Cables leave a robot's upper arm on the axis of each joint, through a sealed swivel. This part closes the round opening there and carries the swivel.

- Seat: a milled ring in cast iron, 150 mm inside and 178 mm outside, with six M4 threads on a 164 mm circle.
- Swivel: M50 × 1.5 thread, on the seat's axis. Its threaded stub is 11 mm long and takes a 7 mm nut from inside. Body and nut are 60 mm across flats and need flat faces.
- The swivel's seat may stand at most 23 mm above the ring, or the conduit can't bend in its loop.
- Load: the light push and pull of a 42 mm plastic conduit as the joint turns.
- Dry, dusty hall, 5 to 40 °C; visible from outside.
- 1,200 a year, two on each robot.

The load is light and the part is seen, so it is moulded in ABS; 1,200 a year can carry a simple mould. Every hole and recess lies along the draw, so the mould needs no slides. The side walls have 3° of draft.

The swivel sets the wall. Its 11 mm stub less a 7 mm nut leaves 4 mm for the roof, and a uniform 2.5 mm fits with thread to spare. The hole is 50.4 mm.

The cap is 176 mm across, just inside the seat's edge, and 20 mm high, 3 mm less than the conduit allows. Its upper edge is rounded to 14 mm. The flat that remains is about 146 mm across, against 69 mm over the corners of the swivel's hexagon.

Each screw stands in a scallop in the side wall, on a foot 2.5 mm thick. The screws thus clamp plastic directly against the iron and don't bend the dome.

CAD program (FreeCAD, mm):

```python
"""Arm cap."""

import math
import FreeCAD as App
import Part
from FreeCAD import Vector

COVER_WALL = 2.5
CLEAR = {3: 3.4, 4: 4.5, 5: 5.5, 6: 6.6, 8: 9, 10: 11, 12: 13.5, 16: 17.5}
SWIVEL_THREAD = 50
CAP_R = 88


def polar(r, angle):
    return r * math.cos(math.radians(angle)), r * math.sin(math.radians(angle))


def ring(circle, count, start=0):
    """A bolt circle."""
    return [polar(circle / 2, start + 360 * k / count) for k in range(count)]


def oval(r0, r1, centre, z=0):
    """Two circles, one on the z axis, and the tangents between them."""
    way = math.degrees(math.atan2(centre[1], centre[0]))
    half = math.degrees(math.acos((r0 - r1) / math.hypot(*centre)))
    first = [Vector(*polar(r0, way + a), z) for a in (half, 180, -half)]
    second = [Vector(*centre, z) + Vector(*polar(r1, way + a), 0) for a in (-half, 0, half)]
    return Part.Wire([
        Part.Arc(*first).toShape(),
        Part.LineSegment(first[2], second[0]).toShape(),
        Part.Arc(*second).toShape(),
        Part.LineSegment(second[2], first[0]).toShape(),
    ])


CAP_SCREWS = ring(2 * CAP_R - 12, 6, 0)
COVER_DRAFT, SCALLOP_R = 3, 5
CAP_HEIGHT, CAP_EDGE, CAP_HOLE = 20, 14, SWIVEL_THREAD + 0.4


def scallop(r0, r1, centre, height):
    """An oval raised from the xy plane, widening by 2 degrees."""
    grow = height * math.tan(math.radians(2))
    return Part.makeLoft([oval(r0, r1, centre), oval(r0 + grow, r1 + grow, centre, height)], True, True)


def cover_form(inset=0):
    """A dished cover standing on its rim, with a scallop for each screw."""
    r, height = CAP_R - inset, CAP_HEIGHT - inset
    form = Part.makeCone(r, r - height * math.tan(math.radians(COVER_DRAFT)), height)
    top = [e for e in form.Edges if abs(e.CenterOfMass.z - height) < 1e-4]
    form = form.makeFillet(CAP_EDGE - inset, top)
    scallops = []
    for x, y in CAP_SCREWS:
        out = Vector(x, y, 0).normalize() * 20
        cutter = scallop(SCALLOP_R + inset, SCALLOP_R + inset + 4, (out.x, out.y), CAP_HEIGHT)
        scallops.append(cutter.translated(Vector(x, y, COVER_WALL - inset)))
    return form.cut(scallops)


def cover_holes():
    holes = [Part.makeCylinder(CLEAR[4] / 2, COVER_WALL, Vector(x, y, 0)) for x, y in CAP_SCREWS]
    return holes + [Part.makeCylinder(CAP_HOLE / 2, COVER_WALL, Vector(0, 0, CAP_HEIGHT - COVER_WALL))]


result = cover_form().cut(cover_form(COVER_WALL)).cut(cover_holes()).removeSplitter()
Part.show(result)
```
